- Seals an encoder's cover against the flat rear face of a motor, to IP65, in coolant and oil mist.
- Cover rim, from the motor's axis: a 92 mm circle with a 3 mm wall. On top is a box 42 mm wide, its outer face at 56.5 mm and its inner face at 52 mm.
- Four ears, 11 mm wide, on a 106 mm circle at 45°, each with an M4 screw.
- A ring on the motor's face, 85.8 mm outside and 4 mm high, stands just inside the rim.
- Metal stops inside the cover hold the rim 1.5 mm off the face.
- Must stay in place by itself while the cover is brought up. 12,000 a year.

Oil mist points to nitrile rubber, and a flat shape to die cutting from sheet. The stops leave 1.5 mm, so 2 mm sheet is squeezed by a quarter whatever the screws do.

The gasket follows the rim. Its opening is 86 mm across, so it drops over the 85.8 mm ring and stays centred until the cover arrives. The outer edge is 0.3 mm proud of the cover's drum, which allows for a small offset. Across the top of the box the strip is 4 mm wide, elsewhere on the rim about 3.3 mm.

The ears are part of the same piece, with 4.5 mm holes. Rubber there closes the joint round each screw, but the ears then have no metal under them. The M4 screws must be tightened lightly and locked, or the ears will bend.

CAD program (FreeCAD, mm):

```python
"""Cover gasket."""

import FreeCAD as App
import Part
from FreeCAD import Vector
from math import cos, radians, sin, sqrt

CLEAR = {3: 3.4, 4: 4.5, 5: 5.5, 6: 6.6, 8: 9}
GASKET_T = 2
COVER_D = 92
COVER_WALL = 3
COVER_BOSS_W = 42
COVER_TOP = 56.5
COVER_TOP_WALL = 5
COVER_PCD = 106
COVER_EAR_D = 11


def polar(radius, angle):
    return radius * cos(radians(angle)), radius * sin(radians(angle))


def circle_of(diameter, count, first=0):
    return [polar(diameter / 2, first + k * 360 / count) for k in range(count)]


COVER_SCREWS = circle_of(COVER_PCD, 4, 45)


def cover_outline(inset, top):
    r = COVER_D / 2 - inset
    w = COVER_BOSS_W / 2 - inset
    f = 1.5

    # Fillet between the round cover and the side of the boss
    center = Vector(w + f, sqrt((r + f) ** 2 - (w + f) ** 2), 0)
    on_circle = center * (r / (r + f))
    on_side = Vector(w, center.y, 0)
    toward_corner = Vector(-1, 0, 0) - center * (1 / (r + f))
    toward_corner.normalize()
    middle = center + toward_corner * f

    # Fillet at the top corner of the boss
    x, y = polar(f, 45)
    right = [
        on_circle,
        middle,
        on_side,
        Vector(w, top - f, 0),
        Vector(w - f + x, top - f + y, 0),
        Vector(w - f, top, 0),
    ]
    left = [Vector(-p.x, p.y, 0) for p in reversed(right)]

    curves = [
        Part.Arc(*right[:3]),
        Part.LineSegment(right[2], right[3]),
        Part.Arc(*right[3:]),
        Part.LineSegment(right[5], left[0]),
        Part.Arc(*left[:3]),
        Part.LineSegment(left[2], left[3]),
        Part.Arc(*left[3:]),
        Part.Arc(left[5], Vector(0, -r, 0), right[0]),
    ]
    return Part.Face(Part.Wire([c.toShape() for c in curves]))


def cover_ears():
    r = COVER_EAR_D / 2
    outer = COVER_PCD / 2
    inner = outer - 8
    a, b = Vector(inner, -r, 0), Vector(outer, -r, 0)
    c, d = Vector(outer, r, 0), Vector(inner, r, 0)
    curves = [
        Part.LineSegment(a, b),
        Part.Arc(b, Vector(outer + r, 0, 0), c),
        Part.LineSegment(c, d),
        Part.LineSegment(d, a),
    ]
    ear = Part.Face(Part.Wire([e.toShape() for e in curves]))
    return [ear.rotated(Vector(0, 0, 0), Vector(0, 0, 1), 45 + k * 90) for k in range(4)]


COVER_ROOM_TOP = COVER_TOP - COVER_TOP_WALL + 0.5

up = Vector(0, 0, GASKET_T)
part = cover_outline(-0.3, COVER_TOP - 0.5).extrude(up)
part = part.multiFuse([ear.extrude(up) for ear in cover_ears()]).removeSplitter()
part = part.cut(cover_outline(COVER_WALL, COVER_ROOM_TOP).extrude(up))
for x, y in COVER_SCREWS:
    part = part.cut(Part.makeCylinder(CLEAR[4] / 2, GASKET_T, Vector(x, y, 0)))

result = part
Part.show(result)
```
